Between a 400 W servo and a strain-wave gear unit, this piece centres the motor and closes the grease space. The gear unit offers a flange 107 mm across with ten M5 screws on a 96 circle, and a spigot 67 mm across and 6 high. The servo has a 60 mm square frame, a 50 mm pilot 3 mm high, four M5 screws on a 70 circle and a shaft 30 long, which should reach 6 to 11 mm below the gear flange's top face. A coupling 44 mm across turns inside. The seal is an O-ring of 2 mm cord round the spigot. Motor torque peaks near 3.4 N m. The ten screws also clamp the gear unit to the arm, and must be reachable with the servo in place. 120 pieces a year.

Two pilots have to share one axis, so the part is turned from 6061, with the 67 and 50 mm bores in line, and then drilled.

- **Thickness, 22 mm:** the 30 mm shaft then ends 8 mm below the gear flange's face. It also leaves room for blind M5 threads 11 mm deep, which can't leak grease.
- **Outside, 110 mm:** this covers the gear unit's flange and leaves metal round the ten 5.5 mm holes.
- **Seal:** a step of 72.4 mm diameter, 1.5 deep, makes a groove against the spigot. It squeezes the 2 mm cord by a quarter.
- **Inside:** the 50 mm bore runs on as far as the spigot's recess, 3 mm clear of the coupling all round.

The screw heads on the 96 circle lie outside the servo's corners, so a key reaches them with the motor fitted.

The model, in FreeCAD:

```python
"""J2 motor flange."""

import math
import FreeCAD as App
import Part
from FreeCAD import Vector

LEAD_IN = 0.5
PITCH = {3: 0.5, 4: 0.7, 5: 0.8, 6: 1.0, 8: 1.25, 10: 1.5}
CLEAR = {3: 3.4, 4: 4.5, 5: 5.5, 6: 6.6, 8: 9, 10: 11, 12: 13.5}
GLAND_W = 2.7
GLAND_H = 1.5
MOTOR_THREAD = 11


def polar(r, angle):
    return r * math.cos(math.radians(angle)), r * math.sin(math.radians(angle))


def circle_of(d, count, first=0.0):
    """The points of a bolt circle."""
    return [polar(d / 2, first + 360 * k / count) for k in range(count)]


MOTOR_2 = dict(pilot=50, circle=70, bolt=5)
J2 = dict(motor=MOTOR_2, spigot=67, spigot_h=6, bolt=5, holes=circle_of(96, 10, 18), plate=110, plate_t=22)


def hole(shape, d, z0, z1, at):
    tools = [Part.makeCylinder(d / 2, abs(z1 - z0), Vector(x, y, min(z0, z1))) for x, y in at]
    return shape.cut(tools)


def drill_depth(size, depth):
    """The full depth of the tap drill under a blind thread."""
    return abs(depth) + 2 * PITCH[size]


def tapped(shape, size, z, depth, at):
    """Blind threads from the face at z; they go up where depth is positive."""
    shape = hole(shape, size, z, z + depth, at)
    return hole(shape, size - PITCH[size], z, z + math.copysign(drill_depth(size, depth), depth), at)


def section(outside, inside, start=0.0, edge=LEAD_IN):
    """Half section (r, z) of a round piece from its steps (diameter, z where the step ends), with the outer edges chamfered."""

    def side(steps):
        ends = [start, *(z for _, z in steps)]
        return [Vector(d / 2, 0, z) for k, (d, _) in enumerate(steps) for z in ends[k:k + 2]]

    corners = side(outside) + side(inside)[::-1]
    points = []
    for before, p, after in zip(corners[-1:] + corners, corners, corners[1:] + corners[:1]):
        a, b = before - p, after - p
        if a.cross(b).y > 0:
            c = min(edge, 0.3 * a.Length, 0.3 * b.Length)
            points += [p + v * (c / v.Length) for v in (a, b)]
        else:
            points.append(p)
    return points


def turned(points):
    half = Part.Face(Part.makePolygon(points + points[:1]))
    return half.revolve(Vector(0, 0, 0), Vector(0, 0, 1), 360)


def motor_holes(m):
    return circle_of(m["circle"], 4, 45)


def motor_flange_section(j):
    return section([(j["plate"], j["plate_t"])],
                   [(j["spigot"] + 2 * GLAND_W, GLAND_H), (j["spigot"], j["spigot_h"] + 0.5), (j["motor"]["pilot"], j["plate_t"])])


j = J2

flange = turned(motor_flange_section(j))
flange = hole(flange, CLEAR[j["bolt"]], 0, j["plate_t"], j["holes"])
flange = tapped(flange, j["motor"]["bolt"], j["plate_t"], -MOTOR_THREAD, motor_holes(j["motor"]))

result = flange
Part.show(result)
```
